A tool changer's arm is turned and slid 120 mm by one shaft, 50 a year, which works among chips and coolant mist. Along the shaft from the motor-side face of its 40 × 68 × 15 mm ball bearing, a gearbox shaft of 22 mm with a 6 mm key lies free from -55 to -19 mm in a 70 mm wide space; a fixed 50 mm bush, 25 mm long with a wiper after it, begins at 116.5 mm with the arm out and at 236.5 mm with it in; and the arm's parts, bored 40 mm for a 12 mm key, fill 437 to 531 mm. The torque reverses and peaks at 234 N m, the stroke pushes and pulls with 3,000 N, and the arm with two tools weighs about 33 kg by estimate, up to 370 mm beyond the bush's middle.

The bush sets the diameter at 50 mm, and the shaft needs that stiffness, because the arm hangs far beyond the bush. The shaft also bends in the 121.5 mm between the middles of bearing and bush, where it is mostly 45 mm thick. So the arm sags by 324 N × 370² / (3 × 205,000) × (370 / 307,000 + 121.5 / 201,000) = 0.13 mm; with a shaft of 40 mm throughout it would be 2.2 times as much.

I turn the shaft from 42CrMo4, grind its seats and chrome the running length against wear and rust. This length measures 49.96 mm and starts 2 mm before the bush's place with the arm out. Behind it the shaft is 45 mm, which gives the bearing a shoulder; a nut on an M40 × 1.5 thread holds the bearing there against the stroke's force.

The tail is 30 mm outside and bored 22.02 mm for the gearbox's shaft. A 6 mm slit, 33 mm long, lets a clamping collar close it, so the reversing torque meets no play. The slit also takes the gearbox's key.

The arm's parts sit on a 40 mm seat with a keyway. It ends 2 mm short of them, so a cap on an M12 screw draws them against the shoulder.

A grinding wheel can't reach into a sharp corner, so this seat and the bearing's each have a relief groove at their shoulder, 2.5 mm wide and 0.3 mm deep with a 0.6 mm radius. The bearing's rounded corner and the 1 mm chamfer in the arm's first part clear this radius, so both still come to rest on their shoulders.

CAD program (build123d, mm):

```python
"""Arm shaft, along z from its motor-side end; the bearing's motor-side face, from which the brief counts, lies at z = 52."""

import math
from build123d import *

REACH = 420  # arm shaft to each holder
B6008 = (40, 68, 15)
POT_CIRCLE = 473
MOUTH_Y = -620
POT_GAUGE = 8
CRANK = 50  # the hinge lies this far inside the pot's axis, the roller this far behind the hinge
ROLLER_AT = -REACH - MOUTH_Y
HINGE_AT = ROLLER_AT - CRANK
PIVOT_X = POT_CIRCLE - CRANK
ARM_X = 684
ARM_T = 32
CLAW_FROM = 9.5  # from the gauge line of a held tool to the arm's back
GAUGE_X = ARM_X - CLAW_FROM  # gauge line of both tool holders in the arm
CHANGE_X = PIVOT_X + HINGE_AT - POT_GAUGE  # gauge line of the tilted pot, and of the spindle at a change
ARM_STROKE = 120
ARM_IN = CHANGE_X - GAUGE_X
SHAFT_D, SHAFT_SEAT, SHAFT_X = 50, 40, 179
SHAFT_CLAMP = (30, 66, 28)
SHAFT_TAIL = 36
SHAFT_SLIT = 30
UNDERCUT_W, UNDERCUT_T, UNDERCUT_R = 2.5, 0.3, 0.6  # width, depth and radius of the relief grooves in which the grinding wheel runs out
COLLAR_T = 16
HUB_L = 46
GUIDE_X = 358
PUSHER_X = 228
GEARBOX_SHAFT, GEARBOX_KEY = 22, 6  # planetary square 90: diameter of its shaft and width of its key
CUT = Mode.SUBTRACT
UP = (Align.CENTER, Align.CENTER, Align.MIN)


def both(size):
    return -size / 2, size / 2


def barrel(d, z, at=(0, 0), mode=Mode.ADD):
    """A cylinder along z between two heights."""
    with Locations((*at, min(z))):
        Cylinder(d / 2, abs(z[1] - z[0]), align=UP, mode=mode)


def outline(points):
    """A closed sketch through (u, v) or (u, v, corner radius)."""
    with BuildSketch(mode=Mode.PRIVATE) as sketch:
        with BuildLine():
            Polyline(*[p[:2] for p in points], close=True)
        make_face()
        for p in points:
            if len(p) > 2:
                fillet(sketch.vertices().sort_by_distance((*p[:2], 0))[0], p[2])
    return sketch.sketch


def turned(points, mode=Mode.ADD):
    """A section of (radius, z), revolved about z."""
    revolve(Plane.XZ * outline(points), Axis.Z, mode=mode)


def stepped(start, *steps, mode=Mode.ADD):
    """A shaft or bore along z: from start, each step is (diameter, the height at which it ends), with the chamfers at its two ends if it has any."""
    section, grow = [(0, start)], -1 if mode == Mode.ADD else 1
    for d, end, *chamfers in steps:
        (first, last), on = chamfers or (0, 0), math.copysign(1, end - start)
        section += [(d / 2 + grow * first, start), (d / 2, start + on * first), (d / 2, end - on * last), (d / 2 + grow * last, end)]
        start = end
    turned(list(dict.fromkeys((round(r, 4), round(z, 4)) for r, z in [*section, (0, start)])), mode)


def key_shape(width, length, y, z, mode=Mode.ADD):
    """A round-ended key, or its seat, along z about the height z, between two radii on +y."""
    with BuildSketch(mode=Mode.PRIVATE) as key:
        with Locations((0, z)):
            SlotOverall(length, width, rotation=90)
    extrude(Plane.XZ.offset(-y[0]) * key.sketch, y[1] - y[0], dir=(0, 1, 0), mode=mode)


bearing_end = PUSHER_X + 3 + B6008[2] - SHAFT_X
shoulder, end = ARM_X - COLLAR_T - SHAFT_X, ARM_X + ARM_T + HUB_L - 2 - SHAFT_X
with BuildPart() as shaft:
    stepped(0, (SHAFT_CLAMP[0], SHAFT_TAIL, 0.5, 0),
            (B6008[0], bearing_end - UNDERCUT_W + UNDERCUT_T, 1, UNDERCUT_T), (B6008[0] - 2 * UNDERCUT_T, bearing_end),  # bearing's seat and its groove
            (45, GUIDE_X - ARM_STROKE - ARM_IN - SHAFT_X - 2), (SHAFT_D - 0.04, shoulder, 1.5, 0.5),
            (SHAFT_SEAT - 0.02 - 2 * UNDERCUT_T, shoulder + UNDERCUT_W - UNDERCUT_T), (SHAFT_SEAT - 0.02, end, UNDERCUT_T, 1))  # groove and the arm's seat
    circles = shaft.edges().filter_by(GeomType.CIRCLE)
    fillet(circles.filter_by(lambda edge: edge.radius < SHAFT_SEAT / 2 and round(edge.arc_center.Z, 2) in (bearing_end, shoulder)), UNDERCUT_R)
    stepped(0, (GEARBOX_SHAFT + 0.02, SHAFT_TAIL, 0.5, 0), mode=CUT)
    key_shape(GEARBOX_KEY, 2 * SHAFT_SLIT + GEARBOX_KEY, both(SHAFT_D), 0, CUT)  # the slit also takes the gearbox's key
    key_shape(12, 50, (SHAFT_SEAT / 2 - 5, SHAFT_SEAT), shoulder + COLLAR_T + 26, CUT)  # keyed shaft 40
    barrel(12, (end - 30, end), mode=CUT)

result = shaft.part
```
